- Connects a sliding crosshead to one jaw of a toy gripper and pushes the jaw shut.
- Datum, with the jaw shut: the crosshead's rivet at (0, 0), x forward.
- The jaw's elbow rivet is then at (34.8, 14). Both shanks are 5 mm and the link turns on both.
- The jaw's own pivot is at (18.3, 0). Its rivet cap, 13.5 mm across, stands in the link's layer and must not be touched. Opening the jaw moves the link away from it.
- The layer is 3.2 mm high, between the jaw below and the crosshead above.
- Push along the link: up to 13 N.
- Used indoors, moved slowly by hand.
- 40,000 a year.

A straight link won't do. The line between the rivets passes 6.8 mm from the jaw's pivot, and the cap there already takes 6.75 mm. So the link bows away from it by 5.5 mm in an arc. At a width of 8 mm that leaves about 1.5 mm to the cap with the jaw shut, the tightest position.

The material is 3 mm MDF, which leaves 0.2 mm in the layer. Holes of 5.3 mm, 37.5 mm apart, turn freely on the shanks. The ends are 12 mm rounds, with 3.3 mm of wood about each hole.

The bow turns the push into bending: 13 × 5.5 / 32 = 2.2 MPa, plus 0.5 MPa of plain compression. Thin MDF bears several times that. A laser cuts the curve as cheaply as a straight edge.

The part in build123d (millimetres):

```python
"""Grip link. x runs from the crosshead's rivet to the jaw's elbow rivet; with the jaw shut, that is turned 21.9 degrees from the brief's x toward its y."""

from build123d import *

T = 3  # thin MDF
SHANK_D = 5
PIVOT_D = SHANK_D + 0.3
SPACER_D = 12
GRIP_LINK_L, GRIP_LINK_BOW, GRIP_LINK_W = 37.5, 5.5, 8  # the bow clears the jaw's rivet


def holes(places, d):
    with Locations(*places):
        Circle(d / 2, mode=Mode.SUBTRACT)


ends = [(0, 0), (GRIP_LINK_L, 0)]
with BuildPart() as part:
    with BuildSketch():
        with BuildLine(mode=Mode.PRIVATE) as spine:
            ThreePointArc(ends[0], (GRIP_LINK_L / 2, GRIP_LINK_BOW), ends[1])
        SlotArc(spine.edge(), GRIP_LINK_W)
        with Locations(*ends):
            Circle(SPACER_D / 2)
        holes(ends, PIVOT_D)
    extrude(amount=T / 2, both=True)

result = part.part
```
